- Holds the pivot of a relay's trip lever and moves it with air temperature, to match main strips whose tips move about 0.02 mm/K outward as they warm.
- Datum: tip of the calibration screw, which presses on this part's outer face; it rocks there.
- Carrier: a spring-steel channel on the inner face, flat for 4 mm to each side of the centreline, with 1.5 mm rivets 15 and 20 mm forward.
- Pivot pin: lies front to back, 5.1 mm below the datum and 0.1 mm inward. Its shoulder stands 21.6 mm behind the datum; its 1.4 mm tail is riveted over.
- Case guides: a 2.3 mm wide notch at the datum's station, starting 5 mm above it, fixes the part front to back.
- Air -20 to 60 °C; the trip lever pushes the pivot about 1.5 N outward and 3.6 N up.
- 50,000 a year.

Only a part that bends by itself can follow the air without another mechanism, so this is clad bimetal strip, 1 mm thick and blanked in a die. Its high-expansion side must be the inner face, so that warmth moves the pivot outward; turned over, the strip would add to the air's error. It bends on both sides of the screw, and both add to the pivot's movement. The match with the main strips has to be proved in an oven, after the strip has been stabilised by heat.

The front is 7.5 mm wide, to lie on the flat of the carrier's channel. Behind it the strip widens to 10 mm. A 2 mm wide ear beside the screw reaches 6.5 mm up into the case's notch and leaves 0.3 mm of play.

The rear slopes outward and ends in a flange turned across the strip, which gives the pin a face square to its axis. A tab on the flange reaches 7.3 mm down and leaves about 1.5 mm of metal round the 1.45 mm hole.

The part in FreeCAD (millimetres):

```python
"""Compensator. Bends with the air's warmth as far as the main strips do, and is stabilised like them; its flange bears the trip lever's pin.
The origin is on the inner face, 1 mm inward of the calibration screw's tip; x points outward, y back and z up. TRIP_AT and CARRIER_AT are places in the whole relay"""

from math import cos, tan

import FreeCAD as App
import Part
from FreeCAD import Vector

TRIP_AT = (37.3, -18.1, 48.5)
PIVOT_TAIL = (1.4, 2)
CARRIER_AT = (36.4, -39.7, 53.6)
COMP_T, COMP_R, COMP_W, RIVET_D, RIVETS = 1, 1, 10, 1.5, [(-15, 0), (-20, 0)]
COMP_ROOT, COMP_EAR, COMP_TAB = (-11, 3.75), (1, 6.5), (3.2, -7.3)  # outer corners
PIVOT_HOLE, FLANGE_Y = (TRIP_AT[0] - CARRIER_AT[0], TRIP_AT[2] - CARRIER_AT[2]), TRIP_AT[1] - CARRIER_AT[1] - COMP_T / 2
COMP_LINE = [(COMP_T / 2, -23), (COMP_T / 2, 4.5), (5.3, FLANGE_Y), (-1.3, FLANGE_Y)]


def across(way):
    return Vector(-way.y, way.x, 0)


def band(line, thickness, radius):
    """The section of a strip that is bent along a line, with that inside radius."""
    points = [Vector(x, y, 0) for x, y in line]
    ways = [(q - p).normalize() for p, q in zip(points, points[1:])]
    r = radius + thickness / 2
    sides, starts, stops = [], [], []
    for shift in (-thickness / 2, thickness / 2):
        edges = []
        at = points[0] + across(ways[0]) * shift
        starts.append(at)
        for corner, a, b in zip(points[1:], ways, ways[1:]):
            half = a.getAngle(b) / 2
            reach = r * tan(half)
            start = corner - a * reach + across(a) * shift
            middle = corner + (b - a).normalize() * (r / cos(half) - r) + across(a + b).normalize() * shift
            stop = corner + b * reach + across(b) * shift
            edges.append(Part.LineSegment(at, start).toShape())
            edges.append(Part.Arc(start, middle, stop).toShape())
            at = stop
        last = points[-1] + across(ways[-1]) * shift
        edges.append(Part.LineSegment(at, last).toShape())
        stops.append(last)
        sides.append(edges)
    first_end = Part.LineSegment(starts[1], starts[0]).toShape()
    last_end = Part.LineSegment(stops[0], stops[1]).toShape()
    return Part.Face(Part.Wire(sides[0] + [last_end] + sides[1][::-1] + [first_end]))


edge, end = COMP_LINE[-1]
strip = band(COMP_LINE, COMP_T, COMP_R).extrude(Vector(0, 0, COMP_W))
strip.translate(Vector(0, 0, -COMP_W / 2))

root_y = COMP_LINE[0][1]
for z in (-COMP_W, COMP_ROOT[1]):
    strip = strip.cut(Part.makeBox(COMP_T, COMP_ROOT[0] - root_y, COMP_W - COMP_ROOT[1], Vector(0, root_y, z)))

ear = Part.makeBox(COMP_T, 2 * COMP_EAR[0], COMP_EAR[1], Vector(0, -COMP_EAR[0], 0))
tab = Part.makeBox(COMP_TAB[0] - edge, COMP_T, -COMP_TAB[1], Vector(edge, end - COMP_T / 2, COMP_TAB[1]))
strip = strip.fuse(ear).removeSplitter()
strip = strip.fuse(tab).removeSplitter()

strip = strip.cut(Part.makeCylinder((PIVOT_TAIL[0] + 0.05) / 2, 2, Vector(PIVOT_HOLE[0], end - 1, PIVOT_HOLE[1]), Vector(0, 1, 0)))
for y, z in RIVETS:
    strip = strip.cut(Part.makeCylinder((RIVET_D + 0.1) / 2, COMP_T, Vector(0, y, z), Vector(1, 0, 0)))

result = strip.removeSplitter()
Part.show(result)
```
